- A pocketed chain sheave in a hand hoist must let go of its load chain on the slack side. This part lifts out any link that tries to stay in and be carried round.
- All heights are measured from the sheave's axis.
- Sheave: 90 mm across the rim, with a central groove 12.5 mm wide whose floor is 41 mm in diameter. Links of 10 mm wire run on edge in the groove.
- Side plates: inner faces 52 mm apart, 6 mm thick. Each has a slot 6.4 mm wide and 12.4 mm high, centred 56 mm below the axis.
- The plates are closed over the part at assembly and hold it.
- Load: knocks from slack links, at walking pace or slower.
- Greasy, dusty, outdoors. 3,000 a year.

Everything this part does lies in one plane, so it is a flat profile laser-cut from 6 mm S355, with no bends or fasteners.

A tongue 9 mm wide reaches up into the 12.5 mm groove and leaves 1.75 mm on each side. Its tip stops 1.5 mm from the groove's floor, far less than the 10 mm wire, so no link can pass under it. The tip corners have 4 mm radii.

The crossbar is 18 mm high and stays 2 mm clear of the rim. It is 51.6 mm long, which leaves 0.2 mm to each plate. Tenons 12 mm high enter the slots and end 0.5 mm inside the plates' outer faces. Once the plates are bolted up, the part can neither turn nor fall out.

The part in CadQuery (millimetres):

```python
"""Stripper. x lies along the shaft; the tongue reaches up into the sheave's groove.

y = 0 is the middle of the tenons, 56 mm below the sheave's axis.
"""

import cadquery as cq

INSIDE, PLATE_T = 26, 6
OUTSIDE = INSIDE + PLATE_T
STRIPPER_T, STRIPPER_AT, STRIPPER_TENON = 6, 56, 12
SHEAVE_D = 90
GROOVE_D = 41


def both_sides(corners):
    return corners + [(-x, y) for x, y in reversed(corners)]


shoulder, tenon, end = INSIDE - 0.2, STRIPPER_TENON / 2, OUTSIDE - 0.5
top, tip = STRIPPER_AT - SHEAVE_D / 2 - 2, STRIPPER_AT - GROOVE_D / 2 - 1.5
outline = [(4.5, tip), (4.5, top), (shoulder, top), (shoulder, tenon), (end, tenon), (end, -tenon), (shoulder, -tenon), (shoulder, -9)]

stripper = cq.Workplane("XY").polyline(both_sides(outline)).close().extrude(STRIPPER_T)

# tenon ends, root of the tongue, tip of the tongue
stripper = stripper.edges("|Z and (<X or >X)").fillet(1)
stripper = stripper.edges("|Z").edges(cq.selectors.BoxSelector((-5, top - 1, -1), (5, top + 1, STRIPPER_T + 1))).fillet(2)
stripper = stripper.edges("|Z and >Y").fillet(4)

result = stripper
```
